- Keeps reducer oil away from the cables that rise through the hollow first axis of a robot arm.
- Stands still in the base, in a 100 mm bore 22 mm deep. Measure heights from the floor of that bore; the cable way below it is 90 mm wide.
- A gear with a 104 mm bore spins round it at up to about 1,150 rpm.
- A 100 × 120 × 12 mm lip seal in the turning column runs on it at heights 196 to 208, at up to 123°/s.
- The column's opening above the seal is 104 mm wide and ends at height 220.
- Oil outside, moving cables inside.
- 1,000 needed a year.

Bore, seal and gear leave only a thin tube between 100 mm outside and the 90 mm cable way, so the wall is 5 mm. It is turned from C45 steel pipe, which wastes little metal. At 123°/s the seal rubs at only 2.15 × 0.05 = 0.11 m/s, but a plain turned track would still not be good enough: plain C45 has about 200 HB where a lip seal asks for 45 HRC, and turning marks can pump oil past the lip. So heights 192 to 212 are induction-hardened to at least 45 HRC. The outside is then plunge-ground from height 192 up to the lead given below, to 100 mm h11, Ra 0.2 to 0.8 µm, so that the lip crosses no step on its way down. This adds two operations to the turning.

The lowest 22 mm are 0.06 mm larger than the rest. They press into the base, which holds the sleeve and closes the lower end against oil without a flange or screws. Above that the outside is a plain 100 mm, so the seal can slide on from the top, over the lead given below, and the gear clears it by 2 mm all round.

The sleeve is 224 mm long and ends 4 mm above the column's opening, which helps to keep the cables off the turning edge. Chamfers of 1 mm, outside at the lower end and inside at both ends, ease the pressing and spare the cable jackets.

Outside at the top, a 1 mm chamfer would be too small for the seal. The lip points down to the oil, so it meets the sleeve's end tip first. That end would be 98 mm wide, where a 100 mm lip seal asks for 94.5 mm at most, and the lip could fold over or be cut as the column comes down. So the top has a smooth lead at 20° to the axis, from 100 down to 94.5 mm. This is 2.75 / tan 20° = 7.6 mm long, so it starts at height 216.4, above the seal, and leaves a flat rim of 1.25 mm beside the inner chamfer.

CAD program (build123d, mm):

```python
"""Cable sleeve, a turned tube about z with a lead for the seal at its top. Its lower end, on the floor of the base's bore, lies at z = 168: take 168 off each z for the heights in the brief."""

import math
from collections import namedtuple
from build123d import *

CENTRE = [(0, 0)]
PITCH = {3: 0.5, 4: 0.7, 5: 0.8, 6: 1, 8: 1.25, 10: 1.5, 12: 1.75, 16: 2, 20: 2.5, 24: 3}
Pad = namedtuple("Pad", "name w h z top at", defaults=(CENTRE,))  # a faced rectangle
Seat = namedtuple("Seat", "name d z top core at lead", defaults=(0, CENTRE, 0))  # a bore with its floor at z, opened out from core
Spigot = namedtuple("Spigot", "name d z top outer")  # a register, cut in from outer
Mouth = namedtuple("Mouth", "name d z r at", defaults=(CENTRE,))  # the rounded edge of a bore
Holes = namedtuple("Holes", "name kind d z depth at pitch", defaults=(CENTRE, None))  # kind: drill, flat, tap or ream
PRESS = 0.03
A1_Z = 190  # output face of the first reducer
SLEEVE_D, SLEEVE_BORE, SLEEVE_Z0, SLEEVE_Z1 = 100, 90, 168, 392
LEAD_D, LEAD_ANGLE = 94.5, 20  # the lead at the top, over which the seal's lip slides on: its small end, and its angle to the axis
Turned = namedtuple("Turned", "start outer inner edge", defaults=((), 0.5))
CLIP_GROOVE = 1.7  # narrower grooves take circlips
# The seal's track, z = 360 to 380, is induction-hardened to at least 45 HRC; from z = 360 up to the lead the outside is plunge-ground to h11, Ra 0.2 to 0.8
SLEEVE = Turned(SLEEVE_Z0, [(SLEEVE_D + 2 * PRESS, A1_Z), (SLEEVE_D, SLEEVE_Z1)], [(SLEEVE_BORE, SLEEVE_Z1)], 1)


def rod(d, z0, z1, at=(0, 0)):
    return Solid.make_cylinder(d / 2, z1 - z0, Plane((*at, z0)))


def outline(points, radius=0):
    """A polygon in x and y, with rounded corners."""
    face = Face(Wire.make_polygon([(x, y, 0) for x, y in points]))
    return face.fillet_2d(radius, face.vertices()) if radius else face


def revolved(profile, radius=0):
    """A solid about z from (r, z) points; corners off the axis are rounded."""
    face = Face(Wire.make_polygon([(r, 0, z) for r, z in profile]))
    if radius:
        face = face.fillet_2d(radius, [v for v in face.vertices() if v.X > 0.01])
    return Solid.revolve(face, 360, Axis.Z)


def tube(d, bore, z0, z1):
    return revolved([(bore / 2, z0), (d / 2, z0), (d / 2, z1), (bore / 2, z1)])


def slab(face, z0, z1):
    return Solid.extrude(Pos(0, 0, z0) * face, (0, 0, z1 - z0))


def oblong(w, h, radius=0, at=(0, 0)):
    return Pos(at) * outline([(-w / 2, -h / 2), (w / 2, -h / 2), (w / 2, h / 2), (-w / 2, h / 2)], radius)


def hole_profile(f):
    """Threads stand at their major diameter; the tap drill goes three pitches on, the drill before a reamer 2 mm."""
    r, end = f.d / 2, f.z - f.depth
    if f.kind == "flat":
        return [(0, f.z), (r, f.z), (r, end), (0, end)]
    pitch = f.pitch or PITCH.get(f.d, 0)
    core, past = {"drill": (r, 0), "tap": (r - pitch / 2, 3 * pitch), "ream": (r - 0.125, 2)}[f.kind]
    return [(0, f.z), (r, f.z), (r, end), *([(core, end), (core, end - past)] if past else []), (0, end - past - core * math.tan(math.radians(20)))]


def cuts(features, side=Pos()):
    """What the machining of one side takes away."""
    for f in features:
        if isinstance(f, Holes):
            tool = revolved(hole_profile(f))
        elif isinstance(f, Pad):
            tool = slab(oblong(f.w, f.h), f.z, f.top)
        elif isinstance(f, Spigot):
            tool = tube(f.outer, f.d, f.z, f.top)
        elif isinstance(f, Mouth):
            tool = rod(f.d + 2 * f.r, f.z - f.r, f.z) - Pos(0, 0, f.z - f.r) * Solid.make_torus(f.d / 2 + f.r, f.r)
        elif isinstance(f, Seat) and f.lead:
            tool = revolved([(0, f.z), (f.d / 2, f.z), (f.d / 2, f.top - f.lead), (f.d / 2 + f.lead, f.top), (0, f.top)])
        else:
            tool = rod(f.d, f.z, f.top + 0.5)
        yield from (side * Pos(p) * tool for p in (CENTRE if isinstance(f, Spigot) else f.at))


def machine(sides):
    for _, side, features in sides:
        if features:
            add(list(cuts(features, side)), mode=Mode.SUBTRACT, clean=False)


def steps(start, rows, edge, way):
    """(r, z) points of a stepped outside (way 1) or bore (way -1), with every exposed corner chamfered but the rims of a clip's groove."""
    points, beyond = [], -way * math.inf
    starts = [start, *(end for _, end in rows)]
    sizes = [beyond, *(math.inf if way > 0 and end - z < CLIP_GROOVE else d / 2 for (d, end), z in zip(rows, starts)), beyond]
    for k, (d, end) in enumerate(rows):
        r = d / 2
        first, last = (d > 0 and way * (r - other) > edge + 0.2 for other in (sizes[k], sizes[k + 2]))
        points += [(r - way * edge, start), (r, start + edge)] if first else [(r, start)]
        points += [(r, end - edge), (r - way * edge, end)] if last else [(r, end)]
        start = end
    return points


def turned_profile(t):
    end = t.outer[-1][1]
    inner = [*t.inner, *([(0, end)] if not t.inner or t.inner[-1][1] < end else [])]
    return steps(t.start, t.outer, t.edge, 1), steps(t.start, inner, t.edge, -1)


def turn(t):
    outside, inside = turned_profile(t)
    revolve(Plane.XZ * outline(outside + inside[::-1]), Axis.Z)


def seal_lead():
    """What the lead takes away; the tool runs 1 past the sleeve's side and end."""
    lean, r, top = math.tan(math.radians(LEAD_ANGLE)), SLEEVE_D / 2 + 1, SLEEVE_Z1 + 1
    return revolved([(r, SLEEVE_Z1 - (r - LEAD_D / 2) / lean), (r, top), (LEAD_D / 2 - lean, top)])


sizes = SLEEVE
features = ()
less = [seal_lead()]
across = ()

with BuildPart() as piece:
    turn(sizes)
    machine([("end", Pos(), features), *across])
    if less:
        add(list(less), mode=Mode.SUBTRACT)

result = piece.part
```
